- Insulates and aligns four contact pins in the end of a drone's plug-in arm; 720 a year.
- Datum: tip of the arm's metal spigot, measured inward.
- The spigot is bored 48.4 mm for 13.7 mm, then steps down to 47.4.
- A slot 3.1 mm wide runs from the tip through the top of the spigot's wall, which is 51.94 mm outside. Its round end is centred 12.0 mm in. When the arm is plugged in, a 3 mm dowel fills it up to 10.2 mm, reaching in to radius 24.9.
- Power pins at (0, ±5), bodies 5.5 mm across and 16 long; signal pins at (10, ±3), bodies 3 mm across; x points to the slot. They are potted and project past the tip.
- The opposite insulator stands 0.5 mm beyond the tip.
- Plugging in pushes the pins inward by hand force.

If the pins are to meet their sockets, the insulator must take its angle from the same slot as the dowel. A small round lug, 2.7 mm across, therefore sits in the slot's closed end. It begins 10.65 mm from the tip, so the dowel stops 0.45 mm short of it. It also stays below the spigot's outer surface, which has to slide in a close bore.

The body is a cup 48.2 mm across and 13.7 deep. Its face is flush with the tip. It is bonded in, with 0.1 mm all round; should the bond give, the bevel on its rim meets the edge of the step after 0.1 mm and takes the push of plugging in.

Pins are held in bosses over the cup's full depth, because a 2 mm web alone would let them tilt. The holes leave 0.2 mm on the diameter for potting.

PA12 powder printing makes lug, thin rim and bosses in one piece without a tool.

The model, in FreeCAD:

```python
"""Plug carrier. z runs inward, and the spigot's tip lies at z = -14.7, not at the origin."""

import math
import FreeCAD as App
import Part
from FreeCAD import Vector

SPIGOT_D, SPIGOT_PLAY = 52, 0.06  # H8/f7
RADIAL_SCREWS = 4
KEY_SLOT_W = 3.1
SPIGOT_TIP = -14.7
PLUG_MOUTH_D = 48.4
PLUG_MOUTH_TO = -1
CARRIER_WEB = 2
CARRIER_RIM = 1.4
POWER_PINS, SIGNAL_PINS = [(0, y) for y in (5, -5)], [(10, y) for y in (3, -3)]  # up, across
POWER_CONTACT, SIGNAL_CONTACT = (4, 5.5, 9), (2, 3, 7)  # pin, body, pin's length
GLUE = 0.2  # bond gap on a diameter


def radial(radius, station):
    """Four places round a joint's z axis, each with z outward; the first is on top."""
    place = App.Placement(Vector(radius, 0, station), App.Rotation(Vector(0, 1, 0), 90))
    return [App.Placement(Vector(0, 0, 0), App.Rotation(Vector(0, 0, 1), 360 * k / RADIAL_SCREWS)) * place
            for k in range(RADIAL_SCREWS)]


def turned(*profile):
    """A solid of revolution about z through points (diameter, z)."""
    points = [Vector(d / 2, 0, z) for d, z in profile]
    face = Part.Face(Part.makePolygon(points + points[:1]))
    return face.revolve(Vector(0, 0, 0), Vector(0, 0, 1), 360)


LEAD_IN = 0.5
PLUG_D = SPIGOT_D - SPIGOT_PLAY
KEY_SLOT_TO = PLUG_MOUTH_TO - KEY_SLOT_W / 2 - 0.15  # centre of the slot's round end


def carrier(d, face, back):
    """A cup with its web at the station face, and a boss round each contact."""
    way = math.copysign(1, back - face)
    low, height = min(face, back), abs(back - face)
    cup = turned((0, face), (d, face), (d, back - way * LEAD_IN), (d - 2 * LEAD_IN, back), (d - 2 * CARRIER_RIM, back),
                 (d - 2 * CARRIER_RIM, face + way * CARRIER_WEB), (0, face + way * CARRIER_WEB))
    bosses, holes = [], []
    for pins, (_, body, _) in ((POWER_PINS, POWER_CONTACT), (SIGNAL_PINS, SIGNAL_CONTACT)):
        for x, y in pins:
            bosses.append(Part.makeCylinder(body / 2 + 1.8, height, Vector(x, y, low)))
            holes.append(Part.makeCylinder((body + GLUE) / 2, height + 2, Vector(x, y, low - 1)))
    return cup.multiFuse(bosses).removeSplitter().cut(holes)


# a lug in the end of the key slot clocks it
lug = Part.makeCylinder(KEY_SLOT_W / 2 - GLUE, 2.2, Vector(0, 0, -2.2))
lug = lug.transformed(radial(PLUG_D / 2 - 0.4, KEY_SLOT_TO)[0].toMatrix())

result = carrier(PLUG_MOUTH_D - GLUE, SPIGOT_TIP, PLUG_MOUTH_TO).fuse(lug).removeSplitter()
Part.show(result)
```
